- One of the two long walls of a clothes drawer, 490 mm long overall. Datum: lower edge, middle of the length, outer face.
- Front and back walls: 12 mm thick. Their outermost 5 mm is cut at 45 degrees at the corner; the remaining 7 mm stops 5 mm short of this wall's outer face. No end grain may show.
- Floor: 6 mm thick, underside 13 mm up, its edge 7.5 mm inside the outer face.
- Runner: a steel lip under the lower edge, with 3 mm screws at the middle and 175 mm either way, 6 mm in from the outer face, reaching 10.5 mm up.
- Clothes stand 130 mm high on the floor. The next drawer's underside is 246 mm above this one's, and fingers need 60 mm between. Above the top drawer's underside it is 198 mm to the cabinet's top.
- Load: up to 93 N, half of a full drawer.
- 12,000 a year.

Height comes first: 149 mm is needed to cover the clothes, and 186 mm is the most that leaves finger room under the next drawer. I take 170. Under the cabinet's top that leaves the top drawer only 28 mm, too little for fingers, and a wall of 138 mm would not cover the clothes. So the top drawer is pulled by its front's lower edge: 246 - 170 = 76 mm are free below it, and the floor's underside is 13 mm up, so fingertips hook behind the front. The runner screws sit 6 mm from the outer face, so a 12 mm wall puts them in the middle of the board. It is MDF, painted white.

At each end the inner 7 mm stops 12 mm short, leaving a 5 mm lip with a 45 degree tip. The lip laps over the end of the front or back wall, gives glue area and hides the joint.

The floor's groove is 6.5 mm wide and 5 deep, with 7 mm of board behind it. It runs straight through, since it is shallower than the 7 mm cut away at the ends, and the corner covers it there. Groove, rebate and mitre are all routed from the inner face.

Three 2 mm pilots are bored into the lower edge in a jig, worth making at 12,000 a year. They are 11 mm deep and stop 2 mm below the groove's level.

CAD program (OpenSCAD, mm):

```openscad
// Drawer side.

$fn = 96;

SMALL_L = 12;
SMALL_UP = 1.5;
SMALL_PILOT = 2;
DRAWER_L = 490;
DRAWER_H = 170;
WALL = 12;
MITRE = 5; // mitred lip at each corner
FLOOR_Z = 13;
FLOOR_GROOVE_W = 6.5;
FLOOR_GROOVE_DEEP = 5;
LIP_SCREW_X = [-175, 0, 175];
LIP_PILOT_DEEP = SMALL_L - SMALL_UP + 0.5;
eps = 0.01;

// Inner face on z = 0, lower edge on y = 0; the inner face stops a shoulder short of each end.
module drawer_wall(length, shoulder) {
    end = length / 2;
    half = [
        [end, -WALL],
        [end - MITRE, MITRE - WALL],
        [end - shoulder, MITRE - WALL],
        [end - shoulder, 0],
    ];
    profile = concat(half, [for (i = [len(half) - 1 : -1 : 0]) [-half[i][0], half[i][1]]]);

    difference() {
        translate([0, DRAWER_H, 0])
            rotate([90, 0, 0])
                linear_extrude(height = DRAWER_H)
                    polygon(profile);

        // groove
        translate([-length / 2, FLOOR_Z, -FLOOR_GROOVE_DEEP])
            cube([length, FLOOR_GROOVE_W, FLOOR_GROOVE_DEEP + eps]);
    }
}

module side() {
    difference() {
        drawer_wall(DRAWER_L, WALL);

        for (x = LIP_SCREW_X)
            translate([x, -eps, -WALL / 2])
                rotate([-90, 0, 0])
                    cylinder(d = SMALL_PILOT, h = LIP_PILOT_DEEP + eps);
    }
}

side();
```
